- Last 660 mm of a wall band's face, with a service opening and an emergency stop.
- Datum: the panel's left seam (x = 0), mid-height, front plane of the frame behind it.
- Band: 850 mm high, face 2 mm in front of the frame.
- Frame tubes, 20 mm square, run along top and bottom; outer faces at +423 and -420. They take 4.2 mm screws from above and below at x = 60 and 600, 11 mm behind the front plane.
- Hatch: 608 x 499 mm, centred at x = 325, height -0.5; 1 mm gap all round.
- Stop button: 22.5 mm hole, 40 mm head, contacts 30 mm square. A display passes in front up to x = 557 in normal running, and up to x = 607 if it overruns to its end buffer; a post begins at x = 640.
- Public, indoors; 200 a year.

Most of this panel is hole. The 610 x 501 mm opening leaves strips of only 20 and 30 mm beside it, so the stiffness comes from the flanges along top and bottom.

The flanges are 22 mm deep overall. The upper one rests on the top tube; below, 3 mm of play remains for shims, because a welded frame is never exact. Slots of 9 x 5.2 mm let the panel shift along the wall until its seam is even.

The stop button goes to x = 620, height 330, above the opening. Its head is 43 mm clear of the display in normal running, and its contacts clear the post by 5 mm, of which the slots can take up 2.4 mm. At x = 605 the contacts would have 20 mm, but a display that overruns to its buffer would cover 22 of the head's 40 mm, just when someone may need to press it. At x = 620 it would still cover 7 mm, so the designer of the rail's end stops is asked to move the right-hand buffer 20 mm to the left, which keeps it 10 mm beyond the limit switch; the display then stops at x = 587, 13 mm short of the head.

The sheet is 2 mm aluminium 5052. The laser cuts opening and slots in one go, edges are broken by 0.3 mm, then it is folded and powder coated.

The model, in FreeCAD:

```python
"""End panel."""

import FreeCAD as App
import Part
from FreeCAD import Vector

MID_Z = 1140                                        # height above the floor
BAND_H, BAND_T, BAND_D = 850, 2, 104
RIGHT_END = 2360
END_SEAM_X = 1700
BAND_FLANGE = 22
TUBE = 20
PANEL_SCREW_D = 91
SLOT_L = 9
END_SCREW_XS = [1760, 2300]
HATCH_X, HATCH_W, HATCH_GAP, HATCH_R, SILL_Z, LINTEL_Z = 2025, 608, 1, 2, 880, 1380
HATCH_Z, HATCH_H = SILL_Z + TUBE / 2, LINTEL_Z - SILL_Z - HATCH_GAP
STOP_BUTTON_X = 2320                                # its contacts stay 5 clear of the post
STOP_BUTTON_Z = 1470
BUTTON_HOLE = 22.5
CLEAR = {2.9: 3.2, 3: 3.4, 3.5: 4, 4: 4.5, 4.2: 5.2, 4.8: 5.2, 5: 5.5, 6: 6.6, 8: 9}    # clearance holes
EDGE_BREAK = 0.3                                                      # on cut edges that a hand meets, where a piece is too large to tumble


def slot(length, width, x, z, depth):
    """Slot along x, square to the XZ plane, reaching depth to both sides of it."""
    r = width / 2
    a, b = x - length / 2 + r, x + length / 2 - r
    outline = Part.Wire([
        Part.LineSegment(Vector(a, -depth, z - r), Vector(b, -depth, z - r)).toShape(),
        Part.Arc(Vector(b, -depth, z - r), Vector(b + r, -depth, z), Vector(b, -depth, z + r)).toShape(),
        Part.LineSegment(Vector(b, -depth, z + r), Vector(a, -depth, z + r)).toShape(),
        Part.Arc(Vector(a, -depth, z + r), Vector(a - r, -depth, z), Vector(a, -depth, z - r)).toShape(),
    ])
    return Part.Face(outline).extrude(Vector(0, 2 * depth, 0))


def break_edges(sheet, t, size):
    """Chamfers both sides of the cut faces that the sheet, t thick, has so far; size 0 leaves them as the laser does."""
    if not size:
        return sheet
    cut = [edge for face in sheet.Faces if 2 * face.Area < t * sum(e.Length for e in face.Edges) for edge in face.Edges]
    return sheet.makeChamfer(size, [edge for edge in cut if sum(edge.isSame(e) for e in cut) == 1])


def band(length):
    """Length of the band along x, with an inner radius of BAND_T at each bend."""
    half, back = BAND_H / 2, BAND_T - BAND_FLANGE
    outer = Part.makeBox(length, BAND_H, BAND_FLANGE, Vector(0, -half, back))
    inner = Part.makeBox(length, BAND_H - 2 * BAND_T, BAND_FLANGE - BAND_T, Vector(0, BAND_T - half, back))
    outer, inner = (
        box.makeFillet(r, [e for e in box.Edges if e.BoundBox.XLength > 1 and e.CenterOfMass.z > back + 1])
        for box, r in ((outer, 2 * BAND_T), (inner, BAND_T))
    )
    return outer.cut(inner)


def flange_slots(xs, start):
    """For the screws at xs, in both flanges of the panel that begins at start"""
    return [slot(SLOT_L, CLEAR[4.2], x - start, PANEL_SCREW_D + BAND_T - BAND_D, BAND_H) for x in xs]


edge_break = EDGE_BREAK

# the last length of the band, with the hatch's opening and the stop button's hole
panel = band(RIGHT_END - END_SEAM_X)
opening = Part.makeBox(
    HATCH_W + 2 * HATCH_GAP, HATCH_H + 2 * HATCH_GAP, BAND_T,
    Vector(HATCH_X - END_SEAM_X - HATCH_W / 2 - HATCH_GAP, HATCH_Z - MID_Z - HATCH_GAP, 0))
opening = opening.makeFillet(HATCH_R, [e for e in opening.Edges if e.BoundBox.ZLength > 1])
panel = panel.cut(opening)
panel = break_edges(panel, BAND_T, edge_break)
for tool in flange_slots(END_SCREW_XS, END_SEAM_X):
    panel = panel.cut(tool)
panel = panel.cut(Part.makeCylinder(
    BUTTON_HOLE / 2, 3 * BAND_T, Vector(STOP_BUTTON_X - END_SEAM_X, STOP_BUTTON_Z - MID_Z, -BAND_T)))

result = panel
Part.show(result)
```
